- Closes the belt room on a welding robot's forearm; taken off to tension the belt.
- Datum: x along the forearm, z up; the wrist pivot is at (640, 0).
- It seats on a gasket on a flat rim 8 wide. The rim's outline has these corners (x, z, radius): (256, -27, 30), (470, -21, 400, hollow), (693, -65, 53), (693, 60, 56), (425, 85, 500), (256, 85, 14).
- M4 threads in the rim: (260.3, 64), (345, 80.7), (429.4, 79.9), (499, 73.8), (573.8, 66.8), (667, 51.1), (685.5, -18), (587, -39.7), (491.2, -21.5), (414.7, -18.2), (344.7, -20.2), (267.8, -14.3).
- Parts inside rise 5.1 above the seat.
- It may stand out 12 at most, with nothing that catches on workpieces.
- Spatter, knocks, splashing water.
- 4,000 a year.

This is a shallow lid, 437 long, with a curved outline and twelve screw seats. At 4,000 a year a die pays for itself, and A380 fills thin walls and stands spatter that would melt plastic.

The lid is 8.5 high with a 2.5 roof, so it is 6 deep inside and clears the highest part by 0.9. The outer walls lean 6° and the inner ones 8°, so that it leaves the die. The outer edge is rounded by 5 and slides off workpieces between the screws.

A solid boss stands round each screw, and the wall's foot between them is 4 wide. The screw heads sit in 10 mm counterbores, 4 above the seat. The counterbores break out through the rounded edge, so the heads' flanks show there. M4 cap heads would stay inside the lid's outline, but stand about 1.2 proud of the rounding, and could catch on a workpiece. So the screws are M4 button heads to ISO 7380, 7.6 across and 2.2 high, which lie below the rounding in the same seats and end 2.3 below the roof. These seats and the 4.5 holes are drilled after casting. The screws are at most about 100 apart, which keeps the gasket pressed all round.

CAD program (CadQuery, mm):

```python
"""Right cover."""

import math
import cadquery as cq

WRIST_X = 640
CLEAR = {3: 3.4, 4: 4.5, 5: 5.5, 6: 6.6, 8: 9, 10: 11, 16: 18}


def outline(*corners):
    """A closed wire on XZ from corners (u, v, fillet), counter-clockwise."""
    centres = [cq.Vector(u, v) for u, v, _ in corners]
    ways = [(centres[k] - centres[k - 1]).normalized() for k in range(len(corners))]
    bends = []
    for k, (_, _, radius) in enumerate(corners):
        before, after, c = ways[k], ways[(k + 1) % len(corners)], centres[k]
        turn = math.atan2(before.cross(after).z, before.dot(after))
        leg, rise = radius * abs(math.tan(turn / 2)), radius * (1 / math.cos(turn / 2) - 1)
        bend = (c - before * leg, c + (after - before).normalized() * rise, c + after * leg)
        bends.append([(p.x, p.y) for p in bend])
    wire = cq.Workplane("XZ").moveTo(*bends[-1][-1])
    for start, middle, end in bends:
        wire = wire.lineTo(*start).threePointArc(middle, end)
    return wire.close()


BARREL_FRONT = 253
ROOT = BARREL_FRONT + 2
FORK_TOP = 85
NOSE = 53


def prong():
    """Side view of the right prong and its cover."""
    return outline(
        (ROOT + 1, -27, 30),
        (470, -21, 400),
        (WRIST_X + NOSE, -65, 53),
        (WRIST_X + NOSE, 60, 56),
        (425, FORK_TOP, 500),
        (ROOT + 1, FORK_TOP, 14),
    )


# Twelve places on the middle of the rim.
COVER_SCREWS = [
    (260.3, 64), (345, 80.7), (429.4, 79.9), (499, 73.8), (573.8, 66.8), (667, 51.1),
    (685.5, -18), (587, -39.7), (491.2, -21.5), (414.7, -18.2), (344.7, -20.2), (267.8, -14.3),
]

COVER_HEIGHT, COVER_WALL, COVER_RIM, COVER_SEAT = 8.5, 2.5, 4, 4  # the seats take button heads; cap heads would stand proud of the rounded edge

# Outside and hollow of the belt cover, which lies on y = 0.
outside = prong().extrude(COVER_HEIGHT, taper=6).faces("<Y").edges().fillet(5)
hollow = (
    prong()
    .offset2D(-COVER_RIM)
    .extrude(COVER_HEIGHT - COVER_WALL, taper=8)
    .faces("<Y")
    .edges()
    .fillet(2)
)

# Bosses around the screws, widening toward the outside.
bosses = (
    cq.Workplane("XZ", origin=(0, 1, 0))
    .pushPoints(COVER_SCREWS)
    .circle(7.2)
    .extrude(COVER_HEIGHT + 1, taper=-math.degrees(math.atan(1 / (COVER_HEIGHT + 1))))
)

# Screw seats and screw holes.
result = (
    outside.cut(hollow.cut(bosses))
    .copyWorkplane(cq.Workplane("XZ", origin=(0, -COVER_HEIGHT, 0)))
    .pushPoints(COVER_SCREWS)
    .cboreHole(CLEAR[4], 10, COVER_HEIGHT - COVER_SEAT)
)
```
